A patient's thigh presses on an exoskeleton's metal shell with up to 180 N at each stride, and two straps draw round it. We need the padding between; two a year.

Seen from above, start at the middle of the shell. Its inside runs 16 mm flat each way, turns 40 degrees at a 40 mm radius, then runs 30 mm straight. The straps carry on round thigh and padding, together about 187 mm front to back and 170 mm deep. They are 50 mm wide, centred 32 mm above and below the shell's middle. The shell is 160 mm high.

Button heads and nuts stand up to 2.2 mm proud inside the shell and are up to 7.9 mm across. Four are 9 mm either side of the middle, 12 mm above and below. Four more are 8 mm along the straight parts, at the straps' heights. A force-sensing strip, 15 mm wide, 100 mm high and 0.5 mm thick, is glued inside the shell on the last 15 mm of the front curve, from the shell's lower edge up. Elastic hangers are sewn on above the shell. The leg must go in from the inner side.

The leg should press on neither metal nor strap edges, so the padding goes right round the thigh instead of only lining the shell. It is black foam, cut flat with a knife and shaped over a form. Two a year don't pay for a mould.

- It is 6 mm thick: a 4 mm layer with holes for the heads, and a 2 mm lining of the same foam over its whole inside, holes included. The heads stand 2.2 mm proud, so without the lining 1.8 mm remains between them and the skin while the foam is unpressed. That is too little: once foam and flesh give by 1.8 mm under the 180 N, the leg presses on metal. With the lining it then meets foam, though over the heads only those 2 mm cushion it. Both layers are cut flat, and glued together over the form so that the lining doesn't wrinkle.
- Eight holes of 9 mm let heads and nuts sink in, where foam squeezed over them would make hard spots.
- It is 220 mm high and set 20 mm above the shell's middle. That leaves 50 mm above the shell for sewing on the hangers, and the foam reaches 10 mm below the shell. A wrap 200 mm high with the same top still covers the lower strap, but it leaves the shell's lowest 10 mm bare, 6 mm behind the foam's face, and flesh that bulges past the foam's lower edge can press on the metal there.
- Its outside follows the shell's curve for gluing, then the thigh's. Over the force-sensing strip the foam gives by 0.5 mm.
- The ends stop 4 mm apart at the inner side. There the wrap opens for the leg, and the straps close it.

The model below shows the two layers as one body.

CAD program (CadQuery, mm):

```python
"""Thigh wrap with its lining. z = 0 is its own mid-height, 20 mm above the shell's middle.
The flat of the shell's inside is at y = 38, with the leg toward +y and the front toward +x."""

from math import cos, radians, sin
import cadquery as cq

COLLAR = [(14, -28), (32, -11), (32, 13), (16, 36)]  # front half of the outline of the collar that the shell is screwed to
CUFF_SCREWS = (18, 24)
THIGH_CUFF_Z = 622


def walk(y, steps):
    """Point and heading at (0, y), and at the middle and end of each step: a length, or an (angle, radius) arc."""
    x, heading = 0, 0
    stations = [((x, y), heading)]
    for step in steps:
        for _ in range(2):
            if isinstance(step, tuple):
                turn = step[0] / 2
                chord = 2 * step[1] * sin(radians(turn / 2))
            else:
                turn, chord = 0, step / 2
            way = radians(heading + turn / 2)
            x, y = x + chord * cos(way), y + chord * sin(way)
            heading += turn
            stations.append(((x, y), heading))
    return stations


def inward(station, distance):
    """The point at a distance from a station toward the leg."""
    (x, y), heading = station
    return x - distance * sin(radians(heading)), y + distance * cos(radians(heading))


SHELL_T = 2
BAR_OUT = 9
FOAM_HOLE = 9
CUFF_FLAT, CUFF_Y = COLLAR[-1][0], COLLAR[-1][1] + SHELL_T
BAR_LEAD = 5
WING_ANGLE, WING_R, WING, WRAP_T, WRAP_R, WRAP_FLAT = 40, 40, 30, 6, (50, 78), 16
LINING_T = 2  # the share of WRAP_T that closes the holes toward the leg
WING_RUN = WING + BAR_OUT + BAR_LEAD
WRAP_WIDTH = 220
THIGH_FORM = [CUFF_FLAT, (WING_ANGLE, WING_R), WING_RUN, (90 - WING_ANGLE, WRAP_R[0]), WRAP_FLAT, (90, WRAP_R[1])]
THIGH_INSIDE = walk(CUFF_Y, THIGH_FORM)[-1][0]
THIGH_WRAP = [*THIGH_FORM, THIGH_INSIDE[0] - 2]
WRAP_Z = 642
STRAP_AT = (32, -32)
THIGH_ANCHOR_SCREW = -22  # from the edge of the shell


def band_section(steps):
    """The front half of the wrap's section, along its outside and back along its inside."""
    stations = walk(CUFF_Y, steps)
    outside = [at for at, _ in stations]
    inside = [inward(station, WRAP_T) for station in stations]
    section = cq.Workplane("XY").moveTo(*outside[0])
    for k, step in enumerate(steps):
        if isinstance(step, tuple):
            section = section.threePointArc(outside[2 * k + 1], outside[2 * k + 2])
        else:
            section = section.lineTo(*outside[2 * k + 2])
    section = section.lineTo(*inside[-1])
    for k, step in reversed(list(enumerate(steps))):
        if isinstance(step, tuple):
            section = section.threePointArc(inside[2 * k + 1], inside[2 * k])
        else:
            section = section.lineTo(*inside[2 * k])
    return section.close()


# from the lining out through the side toward the shell
HOLE_DEPTH = WRAP_T - LINING_T
cuff_holes = (
    cq.Workplane("XZ", origin=(0, CUFF_Y + HOLE_DEPTH, THIGH_CUFF_Z - WRAP_Z))
    .pushPoints([(CUFF_SCREWS[0] / 2, z * CUFF_SCREWS[1] / 2) for z in (-1, 1)])
    .circle(FOAM_HOLE / 2)
    .extrude(WRAP_T)
)

anchor = walk(CUFF_Y, [CUFF_FLAT, (WING_ANGLE, WING_R), WING + THIGH_ANCHOR_SCREW])[-1]
anchor_plane = cq.Plane(
    origin=(*inward(anchor, HOLE_DEPTH), THIGH_CUFF_Z - WRAP_Z),
    xDir=(0, 0, 1),
    normal=(sin(radians(anchor[1])), -cos(radians(anchor[1])), 0),
)
anchor_holes = (
    cq.Workplane(anchor_plane)
    .pushPoints([(z, 0) for z in STRAP_AT])
    .circle(FOAM_HOLE / 2)
    .extrude(WRAP_T)
)

result = (
    band_section(THIGH_WRAP)
    .extrude(WRAP_WIDTH / 2, both=True)
    .cut(cuff_holes)
    .cut(anchor_holes)
    .mirror("YZ", union=True)
)
```
